- Carries the full torque of a winch, 187 N m, from the last planet carrier into the drum.
- Datum: the carrier's face toward the drum; z into the drum.
- Carrier: 6 mm thick, z −6 to 0, with a 16-tooth hole, module 1.25, 25°, 21.4 mm across the tooth spaces. The next sun gear starts at z −6.2.
- Drum: a mouth 23.5 mm across down to z 2; then the same toothed hole to z 17.
- A 6 mm hexagon shaft, 6.9 mm over its corners, runs through the middle up to thirty times as fast.
- The part must not be able to wander into the sun gear or the drum.
- Small misalignment between carrier and drum; greased.
- 20,000 a year.

Both holes have the same teeth, so one hobbed 16-tooth profile fits carrier and drum. I make it 23 mm long in 16MnCr5, turned, hobbed and case-hardened.

An 8.5 mm bore clears the fast shaft and leaves enough wall. At the tooth roots, 16.9 mm across, the shear is 212 MPa. In the carrier's 6 mm the flanks bear about 125 MPa. In the drum, with more than twice the length, they bear about 50.

To keep the part in place without a clip, I turn the teeth down to 21.2 mm where they sit in the holes and leave them at full height, 22.5 mm, over a 1.8 mm collar. The collar can't enter either hole, so it stays between the carrier's face and the floor of the drum's mouth, with 0.2 mm to spare. The reduced tips leave 0.1 mm all round for misalignment. The drum end has a 0.8 mm lead-in.

The part in FreeCAD (millimetres):

```python
"""Output spline. Its collar lies between the output carrier and the floor of the drum's mouth.

z runs into the drum from the end at the sun gear, so the brief's datum, the carrier's face, is at z = 6 here.
"""

import math

import FreeCAD as App
import Part
from FreeCAD import Vector

MODULE = 1.25
PRESSURE = 25
BACKLASH = 0.08
SPLINE = 16
THICK = 6
SPLINE_L = 23
STUB_TIP, TOOTH_LEAD, SPLINE_COLLAR = 0.6, 0.8, 1.8  # in a splined hole the teeth are turned down to this addendum; the full teeth beside it are the shoulder
SPLINE_BORE = 8.5


def polar(r, angle):
    return Vector(r * math.cos(math.radians(angle)), r * math.sin(math.radians(angle)), 0)


def turned(*points):
    """A solid of revolution about z through (radius, z) corners."""
    corners = [Vector(r, 0, z) for r, z in points]
    profile = Part.Face(Part.makePolygon(corners + corners[:1]))
    return profile.revolve(Vector(0, 0, 0), Vector(0, 0, 1), 360)


def spline(points):
    curve = Part.BSplineCurve()
    curve.interpolate(points)
    return curve.toShape()


def teeth(count, addendum=MODULE, dedendum=1.25 * MODULE, backlash=BACKLASH):
    """An involute outline with a tooth on +x."""
    pitch = MODULE * count / 2
    base, tip, root = pitch * math.cos(math.radians(PRESSURE)), pitch + addendum, pitch - dedendum
    involute = lambda r: math.sqrt(max(r * r / base ** 2 - 1, 0)) - math.acos(min(base / r, 1))
    half = lambda r: math.degrees((math.pi * MODULE / 2 - backlash) / (2 * pitch) + involute(pitch) - involute(r))
    radii = [root + (tip - root) * k / 5 for k in range(6)]
    step = 360 / count
    outline = []
    for k in range(count):
        at = k * step
        rise = [polar(r, at - half(r)) for r in radii]
        fall = [polar(r, at + half(r)) for r in reversed(radii)]
        outline += [
            spline(rise),
            Part.Arc(rise[-1], polar(tip, at), fall[0]).toShape(),
            spline(fall),
            Part.Arc(fall[-1], polar(root, at + step / 2), polar(root, at + step - half(root))).toShape(),
        ]
    return Part.Wire(outline)


count = SPLINE
width = SPLINE_L
start, end = THICK, THICK + SPLINE_COLLAR
bore = SPLINE_BORE

# full teeth from start to end, turned down beside that, with a lead-in at the top
stub, tip = MODULE * count / 2 + STUB_TIP, MODULE * (count + 2) / 2
blank = turned(
    (bore / 2, 0),
    (stub, 0),
    (stub, start),
    (tip + 1, start),
    (tip + 1, end),
    (stub, end),
    (stub, width - TOOTH_LEAD),
    (stub - TOOTH_LEAD, width),
    (bore / 2, width),
)
# the seam of the blank goes into a gap, so it splits no tooth
blank = blank.rotated(Vector(0, 0, 0), Vector(0, 0, 1), 180 / count)

result = Part.Face(teeth(count)).extrude(Vector(0, 0, width)).common(blank)
Part.show(result)
```
